A lid is needed under the drone's cell; the drone also stands on it. Origin: the centre of the cell bay, on the pod floor's underside; y to the rear, z up, in mm.

The bay is 16 (x) by 8.2. A lead well 12 wide runs from it back to y 12.45. The cell ends at z −0.1, and its soft pad needs a support at z −1.4. The floor is 1 thick and has a slot at x 3, 4.4 wide, from y 11.45 to 13.45. In front, at (0, −7.2), is a boss for the stock 1.4 screw. That screw is necked to 1.0 for 1.4 under its head, and the head is 1.15 high.

A charging plug, 11 by 7, comes up at (−9.6, −9.6) with its long side square to the line to the centre. Leave it room.

Toy rules: the lid opens only with a tool and keeps its fastener. We need 200,000 a year.

One screw is enough if the other end hooks in. A 4 mm wide toe rises through the floor's slot and reaches 0.8 mm over its rear edge, with 0.2 mm of play. The tray is 1.1 mm longer inside than bay and pad need, so it can slide back until the toe engages.

The lid is a shallow tray, injection moulded in PP, with 0.8 mm walls and floor. Its floor supports the pad at z −1.4 and stands on the ground at −2.2. The screw's tab is only 0.9 mm thick, so the head ends 0.15 mm above the ground.

The tab's hole is 1.2 mm. The 1.4 mm thread cuts through it once, and the 1.0 mm neck then hangs in it freely: the screw stays with the lid without a washer or clip.

In front of the bay only the screw's narrow tab stands out, which leaves the corner with the charging plug free.

The part in CadQuery (millimetres):

```python
"""Battery cover. A shallow tray under the cell, on which the drone stands, with a toe at the back and a screw in front.
Here z = 0 is the ground; the pod floor's underside, the brief's z = 0, lies at FLOOR_Z."""

import cadquery as cq

DRAFT = 1
WALL = 0.8
PLAY = 0.2  # between two moulded faces
LEAD_IN = 0.3
FLOOR_Z, FLOOR_T = 2.2, 1
FLOOR_TOP = FLOOR_Z + FLOOR_T
CELL_W = 15
CELL_T = 7.5
CELL_WIDER, CELL_SWELL = 0.3, 0.15  # on each edge, and on each flat side
BAY_X = CELL_W / 2 + PLAY + CELL_WIDER
BAY_Y = CELL_T / 2 + PLAY + CELL_SWELL
WELL_X = 6
WELL_Y = 12.45
TOE_X, TOE_W, TOE_L = 3, 4, 1  # on the side of the well where the cell's own plug sits, away from its leads
CAPTIVE_D = 1.2
COVER_SCREW = (0, -7.2)
COVER_SCREW_Z = 1.3


def bay(grow, depth, slide=0, taper=0):
    """The battery bay with the well for the lead behind it, grown on all sides, from FLOOR_Z down; slide is the room that the cover needs to slide home."""
    room = (
        cq.Sketch()
        .push([(0, slide / 2)])
        .rect(2 * (BAY_X + grow), 2 * (BAY_Y + grow) + slide)
        .reset()
        .vertices()
        .fillet(0.4 + grow)
    )
    well = (
        cq.Sketch()
        .push([(0, (WELL_Y + grow) / 2)])
        .rect(2 * (WELL_X + grow), WELL_Y + grow)
        .reset()
        .vertices(">Y")
        .fillet(0.4 + grow)
    )
    top = cq.Workplane("XY", origin=(0, 0, FLOOR_Z))
    return top.placeSketch(room).extrude(-depth, taper=taper).union(
        top.placeSketch(well).extrude(-depth, taper=taper)
    )


cover = bay(WALL, FLOOR_Z, TOE_L + 0.1, DRAFT).faces("<Z").edges().fillet(0.6)

screw_x, screw_y = COVER_SCREW
boss_end = -BAY_Y - WALL / 2
boss = (
    cq.Workplane("XY", origin=(0, 0, FLOOR_Z))
    .moveTo(screw_x - 2, boss_end)
    .lineTo(screw_x - 2, screw_y)
    .threePointArc((screw_x, screw_y - 2), (screw_x + 2, screw_y))
    .lineTo(screw_x + 2, boss_end)
    .close()
    .extrude(COVER_SCREW_Z - FLOOR_Z, taper=DRAFT)
)
cover = cover.union(boss).cut(bay(0, FLOOR_Z - WALL, TOE_L + 0.1))

back, under = WELL_Y + WALL, FLOOR_TOP + PLAY
toe = (
    cq.Workplane("YZ", origin=(TOE_X, 0, 0))
    .polyline([
        (WELL_Y, FLOOR_Z), (back, FLOOR_Z), (back, under), (back + TOE_L - LEAD_IN, under), (back + TOE_L, under + 0.2),
        (back + TOE_L, under + WALL), (WELL_Y, under + WALL),
    ])
    .close()
    .extrude(TOE_W / 2, both=True)
)
screw_hole = cq.Workplane("XY").center(*COVER_SCREW).circle(CAPTIVE_D / 2).extrude(FLOOR_Z)

result = cover.union(toe).cut(screw_hole)
```
